- A cabinet has two wide door openings, 1,605 × 1,363 mm, in a frame 50 mm deep. This part runs along the top or bottom edge of each and carries the door seal.
- Seal: self-adhesive foam, 10 mm wide. Its land must lie 40 mm behind the frame's front face; the part may reach 50 mm.
- Upright seal carriers fit between the top and bottom ones.
- On the upper front part, two door-stay lugs, each 30 wide, join the rear face 331.5 mm from either end. They overlap the lower 5 mm of its height.
- A stay pulls with about 320 N on a pin 28 mm behind that face, when someone leans 50 N on the open door.
- Vapour and wiping; 240 needed a year.

A 10 mm square bar fills the space exactly: its front is the seal's land at 40 mm, its back ends at 50 mm, and its width matches the foam.

The stay lugs decide between bar and tube. The pull acts 28 mm behind the bar, up to 320 × 28 = 9 N m on a weld that overlaps only 5 mm of its height. A thin tube wall would have little behind it there, so the bar is solid.

Only one of the four positions has lugs. Making all four alike costs little steel, since a solid bar weighs only 1.3 kg, and saves a second part that could be mixed up.

It is stainless 304, sawn to 1,605 mm, the full width of the opening, so the upright carriers butt against it. There are no holes; it is welded to the frame member beside it, which supports it along its length.

The model, in FreeCAD:

```python
"""Bay stop bar. Solid, for the lugs of the door stays.

The origin is the middle of the seal's land, 40 behind the frame's front face; z points forward, toward the door.
"""

import FreeCAD as App
import Part
from FreeCAD import Vector

TUBE = 50
BAY_END = 1655
BAY_W = BAY_END - TUBE
STOP_BAR = 10

w = BAY_W
h = STOP_BAR
t = STOP_BAR

result = Part.makeBox(w, h, t, Vector(-w / 2, -h / 2, -t))
Part.show(result)
```
